Please design the ring that keeps air in and dirt out where the piston rod leaves a small cylinder.

The rod is 9.96 mm in diameter and slides 15 mm. The ring sits in a closed groove, 15 mm in diameter and 3.5 mm high. Call the groove's outer wall z = 0; the pressure side lies below, down to z = −3.5, where a 10.4 mm passage continues. Above z = 0 the cap has a 12.5 mm mouth, 1 mm high. With the rod drawn in, its spanner flats begin at z = 3.4, and nothing may rub there.

It must fit from outside without splitting the cap. The supply is dry, filtered air at 1 to 10 bar, the parts are greased once, and it runs at 0 to 70 °C for 5 million double strokes. Yearly need: 10,000.

A polyurethane ring is soft enough to fold into the closed groove and tough enough for a sliding edge. It is moulded, with the parting lines at the heel and the wiper's end, off the sealing edges.

Below z = 0 the section is a U that opens toward the pressure, so air presses its lips outward. They are moulded to 9.4 and 15.6 mm, about 0.3 mm a side into rod and groove. The solid heel, 10.3 to 14.9 mm, clears both, so only the lips and the wiper rub. The sealing edges stand 0.3 mm back from the lip ends.

The ring is 3.1 mm high in the groove, which leaves 0.4 mm free for air to reach the U. Its wiper rises 1.5 mm through the mouth and ends 1.9 mm short of the flats. Wear over the full life has to be tested.

The part in build123d (millimetres):

```python
"""Rod seal."""

from build123d import *

SEAL_GROOVE_D = 15
SEAL_MOUTH_D = 12.5
ROD_D = 10
ROD_SEAL_H = 3.1
ROD_SEAL_HEEL = 1.5
ROD_SEAL_HEEL_ID, ROD_SEAL_HEEL_OD = 10.3, 14.9  # the solid heel clears both rod and groove
ROD_SEAL_VEE = 0.6  # width at the root of its U
LIP_PRESS = 0.3  # only the lips are moulded this far into rod and groove
LIP_T = 0.75
LIP_EDGE = 0.3  # the sealing edge stands back from the lip's end
LIP_BEVEL = 0.15
WIPER_H, WIPER_T = 1.5, 0.55
WIPER_PLAY = 0.2  # in the cap's mouth

# Its heel lies at z = 0; the U opens down to the pressure and the wiper points up
inner, outer = ROD_D / 2 - LIP_PRESS, SEAL_GROOVE_D / 2 + LIP_PRESS
heel_in, heel_out = ROD_SEAL_HEEL_ID / 2, ROD_SEAL_HEEL_OD / 2
middle, root, edge = (heel_in + heel_out) / 2, LIP_EDGE - ROD_SEAL_HEEL, LIP_EDGE - ROD_SEAL_H
with BuildPart() as seal:
    with BuildSketch(Plane.XZ):
        with BuildLine():
            Polyline((heel_out, 0), (heel_out, root), (outer, edge), (outer - LIP_BEVEL, -ROD_SEAL_H), (outer - LIP_T, -ROD_SEAL_H),  # outer lip
                     (middle + ROD_SEAL_VEE / 2, -ROD_SEAL_HEEL), (middle - ROD_SEAL_VEE / 2, -ROD_SEAL_HEEL),
                     (inner + LIP_T, -ROD_SEAL_H), (inner + LIP_BEVEL, -ROD_SEAL_H), (inner, edge), (heel_in, root), (heel_in, 0),  # pressure lip
                     (inner, WIPER_H), (inner + WIPER_T, WIPER_H), ((SEAL_MOUTH_D - WIPER_PLAY) / 2, 0), close=True)  # wiper
        make_face()
    revolve(axis=Axis.Z)

result = seal.part
```
